We need the plate that closes the head end of an air-driven acid pump. It presses on the flat back of a PTFE head 156 mm across. Take the pump's axis as datum.

- Four M8 tie rods stand on a 124 mm square. Each pulls about 2.5 kN through disc springs 18 mm across on the plate's outer face, and a cap 25 mm across covers each nut.
- On the inner face a loose sleeve, 15 mm outside and 9 mm inside, stands round each rod. The head clears the sleeves by only 2.2 mm, so it must not shift or turn.
- For this the head has two blind holes, 5.4 mm wide and 7 mm deep, 20 mm either side of the axis. They take 5 × 12 mm dowels.

The air is at 0 to 40 °C and carries acid fumes. The liquid in the head reaches 100 °C. The pump may be 240 mm wide. We build 600 a year.

The plate has to spread four corner pulls over a soft head and keep that head in place. I mill it from 6061-T6 and coat it against the fumes.

It is 160 mm square, which leaves 5.5 mm of plate outside each 25 mm cap. The rod holes are 9 mm, a loose fit on M8 and no wider than the sleeves' bore.

Thickness is 12 mm. Across the middle, two rods pull 5000 N at 62 mm and the head pushes back at about 33 mm. Beside the dowel holes 150 mm of width is left, so bending gives 5000 × 29 / (150 × 12² / 6) = 40 MPa, far below the alloy's yield.

The two dowel holes are 5 mm wide for 6 mm, half a dowel's length, so the other half stands up into the head. They end 7 mm deep, with 5 mm of plate left under them. All the holes can be cut from the head side. The corners are chamfered 5 mm.

CAD program (build123d, mm):

```python
"""Base plate."""

from build123d import *

PLAY = 0.1
PLATE_W = 160
PLATE_CORNER = 5
BASE_T = 12
DOWEL_D, DOWEL_L, DOWEL_X, DOWEL_HOLE_H = 5, 12, 20, 7
TIE_PITCH = 124
TIE_HOLE = 9
UNDER = (Align.CENTER, Align.CENTER, Align.MAX)


def corners(x, y):
    return [(x, y), (-x, y), (-x, -y), (x, -y)]


TIES = corners(TIE_PITCH / 2, TIE_PITCH / 2)
DOWELS = [(-DOWEL_X, 0), (DOWEL_X, 0)]


def hole(d, depth):
    Cylinder(d / 2, depth, align=UNDER, mode=Mode.SUBTRACT)


def square(width, corner):
    with BuildSketch() as outline:
        Rectangle(width, width)
        chamfer(outline.vertices(), corner)
    return outline.sketch


with BuildPart() as p:
    extrude(square(PLATE_W, PLATE_CORNER), BASE_T)
    with Locations(*TIES):
        Hole(TIE_HOLE / 2)
    with Locations((0, 0, BASE_T)), Locations(*DOWELS):
        hole(DOWEL_D, DOWEL_L / 2)
        hole(DOWEL_D - 2 * PLAY, DOWEL_HOLE_H)

result = p.part
```
